Five power units of a 48 V robot are to be mounted on the bench and go in as one block through the side of the machine. Design their base; 40 are needed a year.

The datum is the centre of the floor's four mounting holes.
- Floor: 4 mm steel, holes at x = ±126, y = ±35 mm, countersunk from below for M4 × 10 screws.
- Free space: x from -141 to 144, y from -47 to 47 mm.
- The tip of an M4 screw stands 2 mm out of the floor at (7, -38).
- Units, width in x by hole pitch in y: fuse block 76 × 68, distribution block 72 × 68, contactor 54 × 68, relay 20 × 68, resistor 16 × 50 mm. Each has two M4 holes in a 2 mm flange.
- The units weigh 1 kg together. Once the base lies on the floor its underside can't be reached, but units must still be exchangeable.

Since nobody can hold a nut underneath, every screw goes into a thread in the tray itself. That sets the thickness. An M4 × 8 screw through a unit's 2 mm flange reaches 6 mm in, and so does an M4 × 10 screw through the 4 mm floor. An 8 mm plate takes both, and no tip comes out on the other side.

The plate is aluminium, laser-cut to 270 × 86 mm and tapped, with no bends; it leaves at least 4 mm of the free space on every side. The units stand in one row with 2 to 4 mm between them: fuse block, distribution block, contactor, relay, resistor. They take up 251 mm of the length.

All fourteen threads are M4, so one tap does the job. A fifteenth hole, 5.5 mm wide, clears the screw tip that stands out of the floor; without it the tray would rock.

CAD program (FreeCAD, mm):

```python
"""Power tray."""

import FreeCAD as App
import Part
from FreeCAD import Vector

BELLY_SCREWS = [[(x, y) for x in (-140, 0, 140) if x or y < -200] for y in (-178, -466)]
TRAY_AT, TRAY, TRAY_T = (-147, -140), (270, 86), 8
TRAY_SCREWS = [(x, y) for x in (-126, 126) for y in (-35, 35)]
CONTACTOR_AT, CONTACTOR_PITCH = (61, 0), 68
RELAY_AT, RELAY_PITCH = (101, 0), 68
BLOCK_AT, BLOCK_PITCH = (-4, 0), 68
FUSE_AT, FUSE_PITCH = (-82, 0), 68
RESISTOR_AT, RESISTOR_PITCH = (123, 0), 50
CLEARANCE = {3: 3.4, 4: 4.5, 5: 5.5, 6: 6.6, 8: 9, 10: 11}


def pair(pitch, along="x", at=(0, 0)):
    return [(at[0] + s * pitch / 2 * (along == "x"), at[1] + s * pitch / 2 * (along == "y")) for s in (-1, 1)]


def oblong(w, h, t, r):
    box = Part.makeBox(w, h, t, Vector(-w / 2, -h / 2, 0))
    return box.makeFillet(r, [e for e in box.Edges if e.BoundBox.ZLength > t / 2])


def holes(points, d, depth):
    """Round holes through a plate that stands on the XY plane."""
    return [Part.makeCylinder(d / 2, depth + 1, Vector(x, y, -0.5)) for x, y in points]


POWER_SCREWS = [*pair(CONTACTOR_PITCH, "y", CONTACTOR_AT), *pair(RELAY_PITCH, "y", RELAY_AT), *pair(BLOCK_PITCH, "y", BLOCK_AT), *pair(FUSE_PITCH, "y", FUSE_AT), *pair(RESISTOR_PITCH, "y", RESISTOR_AT)]

tray = oblong(*TRAY, TRAY_T, 5)
tray = tray.cut(holes(TRAY_SCREWS + POWER_SCREWS, 4, TRAY_T))
belly = [(x - TRAY_AT[0], y - TRAY_AT[1]) for x, y in BELLY_SCREWS[0][:1]]
tray = tray.cut(holes(belly, CLEARANCE[5], TRAY_T))  # room for a belly screw's tip

result = tray
Part.show(result)
```
